Please design the cap that closes the rod end of a small air cylinder. Depths run from its outer face, positions from the bore's axis.

- Barrel: end face at 11 mm, bore 16 mm, sealed by a 14 x 1 O-ring.
- Piston buffer: strikes at 13.5 mm deep, on a ring 9.6 to 13.8 mm across, with 1,300 N.
- Rod 7.97 mm, in a pressed bush 9.05 mm across and 6 mm long.
- Rod seal: 11 mm body, 3.6 mm deep, with a static lip 11.4 mm across when free, pushed in from outside. Its 11.8 mm barb sits 1.1 to 1.5 mm deep.
- Two screws at (-9, 9) and (9, -9): heads 8.7 x 5.3 mm, shanks 7.0 mm, which also align the cap.
- M4 mounting threads at (9, 9) and (-9, -9).
- M5 air port on the +y side, feeding the bore at 10 bar.
- Switch slots on the other sides: floor 9.4 mm from the axis, 6.4 mm inside, 5.3 mm mouth.

Section within 32 x 32 mm; 20,000 a year.

The slots run straight through, so the blank is a slug of 6061-T6 extrusion, 29 x 29 mm. It is turned, drilled, tapped and anodised. Spigot and bush seat are cut in one clamping to share an axis.

The 15.94 mm spigot has a 14.4 mm groove, which squeezes the O-ring from 1.0 to 0.8 mm. A 0.6 mm land beyond it centres the cap.

From the front come the 11 mm gland, 3.7 mm deep, a 0.7 mm web and the 9 mm bush seat. The barb's groove has a square front flank, which holds the seal in.

The port cannot feed straight down without hitting the bush, or axially without cutting the O-ring groove or opening under the buffer. A 1.5 mm drilling at 45° therefore leads to a 9.1 mm throat behind the bush, inside the buffer's ring.

Screw holes are reamed to 7.1 mm, which limits rotation to 0.23°. Counterbores 5.5 mm deep sink the heads by 0.2 mm.

The model, in FreeCAD:

```python
"""Front cap."""

import FreeCAD as App
import Part
from FreeCAD import Vector
from math import asin, cos, radians, sin, sqrt, tan

BORE = 16
CAP_SIZE = 29
CAP_THICK = 11
CROWN_START = 9
CROWN_R = 12
CORNER_R = 0.6
EDGE_BREAK = 0.2
SLOT_ANGLES = (0, 180, 270)
SLOT_FLOOR = 9.4
SLOT_WIDTH = 6.4
SLOT_MOUTH = 5.3
SLOT_SHOULDER = 12.5
SLOT_LIP = 13.2
SLOT_R = 0.4
PATTERN = 18
SCREW_CORNERS = [(-PATTERN / 2, PATTERN / 2), (PATTERN / 2, -PATTERN / 2)]
OPEN_CORNERS = [(-x, y) for x, y in SCREW_CORNERS]
MOUNT_THREAD = 4
MOUNT_CBORE_D = 6
MOUNT_CBORE_DEPTH = 3.5
LEAD_IN = 0.3
LEAD_ANGLE = 30  # of the cones that seals and the bush slide over
LEAD_SLOPE = tan(radians(LEAD_ANGLE))
DRILL_POINT = 140
SCREW_SUNK = 0.2
SCREW_CBORE_D = 9.2
SCREW_HEAD_H = 5.3
SCREW_NECK_R = 0.2
SCREW_HOLE_D = 7.1  # reamed
SCREW_CBORE_DEPTH = SCREW_HEAD_H + SCREW_SUNK
SPIGOT_D = BORE - 0.06
SPIGOT_LENGTH = 2.5
CAP_LENGTH = CAP_THICK + SPIGOT_LENGTH
ORING_GROOVE_D = 14.4
ORING_GROOVE_WIDTH = 1.3
ORING_GROOVE_AT = CAP_THICK + 0.3
PORT_FROM_END = 6
PORT_OFFSET = 2.6
PORT_THREAD = 5
PORT_PITCH = 0.8
PORT_TAP_DEPTH = 5.5
PORT_DRILL_DEPTH = 7
THROAT_D = 9.1  # in the middle of the spigot: the air comes in here, so the face that the buffer strikes is unbroken
FRONT_THROAT_DEPTH = 2.8  # the bush passes the air drilling without touching it
AIR_D = 1.5  # one slanted drilling from the throat to the floor of the port
AIR_AT = 1.6  # where it meets the throat's wall, from the spigot face
AIR_SLANT = 45
AIR_CLOCK = 18  # from the vertical, toward the port
AIR_LENGTH = 6.2  # from the throat's wall
BUSH_D = 9  # closed polymer bush 8 x 9 x 6
BUSH_AT = 4.4
WEB_D = 8.2
GLAND_D = 11  # open to the front: the seal is pushed straight in
GLAND_DEPTH = 3.7
GLAND_LEAD = 0.6  # its mouth is wider than the free static lip
CATCH_D = 11.8  # groove for the seal's barb; its rear flank is a ramp
CATCH_AT = 1.1
CATCH_WIDTH = 0.6
CATCH_RAMP = 0.6


def point_length(d):
    """Length of a drill's point."""
    return d / 2 / tan(radians(DRILL_POINT / 2))


def outline(width, height):
    """Section of an extrusion with its three switch slots, corners still sharp; +y is the port face."""
    rise = height / 2 - CROWN_START
    top = width / 2 - CROWN_R + sqrt(CROWN_R**2 - rise**2)
    half_angle = asin(rise / CROWN_R) / 2
    mid_x = width / 2 - CROWN_R + CROWN_R * cos(half_angle)
    mid_y = CROWN_START + CROWN_R * sin(half_angle)
    half = [
        Part.Arc(Vector(top, height / 2, 0), Vector(mid_x, mid_y, 0), Vector(width / 2, CROWN_START, 0)).toShape(),
        Part.LineSegment(Vector(width / 2, CROWN_START, 0), Vector(width / 2, -CROWN_START, 0)).toShape(),
        Part.Arc(Vector(width / 2, -CROWN_START, 0), Vector(mid_x, -mid_y, 0), Vector(top, -height / 2, 0)).toShape(),
        Part.LineSegment(Vector(top, -height / 2, 0), Vector(-top, -height / 2, 0)).toShape(),
    ]
    other_half = [e.rotated(Vector(0, 0, 0), Vector(0, 0, 1), 180) for e in half]
    section = Part.Face(Part.Wire(half + other_half))

    side = [(SLOT_FLOOR, SLOT_WIDTH / 2), (SLOT_SHOULDER, SLOT_WIDTH / 2), (SLOT_LIP, SLOT_MOUTH / 2), (CAP_SIZE, SLOT_MOUTH / 2)]
    points = [Vector(x, y, 0) for x, y in side[::-1] + [(x, -y) for x, y in side]]
    slot = Part.Face(Part.makePolygon(points + points[:1]))
    for angle in SLOT_ANGLES:
        section = section.cut(slot.rotated(Vector(0, 0, 0), Vector(0, 0, 1), angle))
    return section.Faces[0]


def upright_edges(shape, low, high):
    """Edges along z whose smaller distance from the x and y axes is between low and high."""
    return [
        e for e in shape.Edges
        if e.BoundBox.ZLength > EDGE_BREAK and low < min(abs(e.CenterOfMass.x), abs(e.CenterOfMass.y)) < high
    ]


def drilling(d, depth, thread=0, thread_depth=0, lead_in=0):
    """The room of a blind hole from z = 0 down, with the drill's point, its thread and its countersink."""
    point = point_length(d)
    hole = Part.makeCylinder(d / 2, depth, Vector(0, 0, -depth))
    hole = hole.fuse(Part.makeCone(0, d / 2, point, Vector(0, 0, -depth - point)))
    if thread:
        hole = hole.fuse(Part.makeCylinder(thread / 2, thread_depth, Vector(0, 0, -thread_depth)))
    if lead_in:
        hole = hole.fuse(Part.makeCone(thread / 2, thread / 2 + lead_in, lead_in, Vector(0, 0, -lead_in)))
    return hole.removeSplitter()


def air_drilling():
    """Where the air drilling starts, in the plane of the spigot face, its direction and its length."""
    slant, outward = radians(AIR_SLANT), Vector(sin(radians(AIR_CLOCK)), cos(radians(AIR_CLOCK)), 0)
    start = outward * (THROAT_D / 2 - AIR_AT * tan(slant)) - Vector(0, 0, CAP_LENGTH)
    return start, outward * sin(slant) + Vector(0, 0, cos(slant)), AIR_AT / cos(slant) + AIR_LENGTH


def cap_blank(throat_depth):
    """The cap before its rod passage is cut. The outer face is z = 0, the spigot points to -z, the port to +y."""
    cap = outline(CAP_SIZE, CAP_SIZE).extrude(Vector(0, 0, -CAP_THICK))
    cap = cap.makeFillet(CORNER_R, upright_edges(cap, CROWN_START + 1, CAP_SIZE))
    cap = cap.makeFillet(SLOT_R, upright_edges(cap, 1, SLOT_WIDTH))
    cap = cap.makeChamfer(EDGE_BREAK, [e for e in cap.Edges if e.BoundBox.ZLength < 0.01])

    # Spigot with its O-ring groove
    spigot = Part.makeCylinder(SPIGOT_D / 2, SPIGOT_LENGTH, Vector(0, 0, -CAP_LENGTH))
    spigot = spigot.makeChamfer(LEAD_IN, [e for e in spigot.Edges if e.CenterOfMass.z < -CAP_LENGTH + 0.01])
    cap = cap.fuse(spigot).removeSplitter()
    groove_base = Vector(0, 0, -ORING_GROOVE_AT - ORING_GROOVE_WIDTH)
    groove = Part.makeCylinder(BORE / 2, ORING_GROOVE_WIDTH, groove_base)
    groove = groove.cut(Part.makeCylinder(ORING_GROOVE_D / 2, ORING_GROOVE_WIDTH, groove_base))
    cap = cap.cut(groove)

    # Two corners take the collar screws, two are tapped for mounting
    corners = ((SCREW_CORNERS, SCREW_HOLE_D, SCREW_CBORE_D, SCREW_CBORE_DEPTH), (OPEN_CORNERS, MOUNT_THREAD, MOUNT_CBORE_D, MOUNT_CBORE_DEPTH))
    for places, hole_d, cbore_d, cbore_depth in corners:
        for x, y in places:
            cap = cap.cut(Part.makeCylinder(hole_d / 2, CAP_LENGTH, Vector(x, y, -CAP_LENGTH)))
            cap = cap.cut(Part.makeCylinder(cbore_d / 2, cbore_depth, Vector(x, y, -cbore_depth)))
            cap = cap.cut(Part.makeCone(cbore_d / 2, cbore_d / 2 + LEAD_IN, LEAD_IN, Vector(x, y, -LEAD_IN)))
    for x, y in SCREW_CORNERS:
        neck_base = Vector(x, y, -SCREW_CBORE_DEPTH - SCREW_NECK_R)
        cap = cap.cut(Part.makeCone(SCREW_HOLE_D / 2, SCREW_HOLE_D / 2 + SCREW_NECK_R, SCREW_NECK_R, neck_base))

    # Throat, port, and the air drilling between them
    spigot_face = Vector(0, 0, -CAP_LENGTH)
    cap = cap.cut(Part.makeCylinder(THROAT_D / 2, throat_depth, spigot_face))
    cap = cap.cut(Part.makeCone(THROAT_D / 2 + LEAD_IN * LEAD_SLOPE, THROAT_D / 2, LEAD_IN, spigot_face))
    port = drilling(PORT_THREAD - PORT_PITCH, PORT_DRILL_DEPTH, PORT_THREAD, PORT_TAP_DEPTH, LEAD_IN)
    port.Placement = App.Placement(
        Vector(PORT_OFFSET, CAP_SIZE / 2, -PORT_FROM_END), App.Rotation(Vector(0, 0, 1), Vector(0, 1, 0))
    )
    cap = cap.cut(port)
    start, way, length = air_drilling()
    air = drilling(AIR_D, length)
    air.Placement = App.Placement(start, App.Rotation(Vector(0, 0, -1), way))
    return cap.cut(air)


cap = cap_blank(FRONT_THROAT_DEPTH)
cap = cap.cut(Part.makeCylinder(WEB_D / 2, CAP_LENGTH, Vector(0, 0, -CAP_LENGTH)))

# Gland for the rod seal: entry cone, catch groove and its ramp
cap = cap.cut(Part.makeCylinder(GLAND_D / 2, GLAND_DEPTH, Vector(0, 0, -GLAND_DEPTH)))
cap = cap.cut(Part.makeCone(GLAND_D / 2, GLAND_D / 2 + GLAND_LEAD * LEAD_SLOPE, GLAND_LEAD, Vector(0, 0, -GLAND_LEAD)))
cap = cap.cut(Part.makeCylinder(CATCH_D / 2, CATCH_WIDTH, Vector(0, 0, -CATCH_AT - CATCH_WIDTH)))
cap = cap.cut(Part.makeCone(GLAND_D / 2, CATCH_D / 2, CATCH_RAMP, Vector(0, 0, -CATCH_AT - CATCH_WIDTH - CATCH_RAMP)))

# Seat for the bush, H7, closed all round
cap = cap.cut(Part.makeCylinder(BUSH_D / 2, CAP_LENGTH - BUSH_AT, Vector(0, 0, -CAP_LENGTH)))
cap = cap.cut(Part.makeCone(THROAT_D / 2, BUSH_D / 2, LEAD_IN, Vector(0, 0, FRONT_THROAT_DEPTH - CAP_LENGTH)))

result = cap
Part.show(result)
```
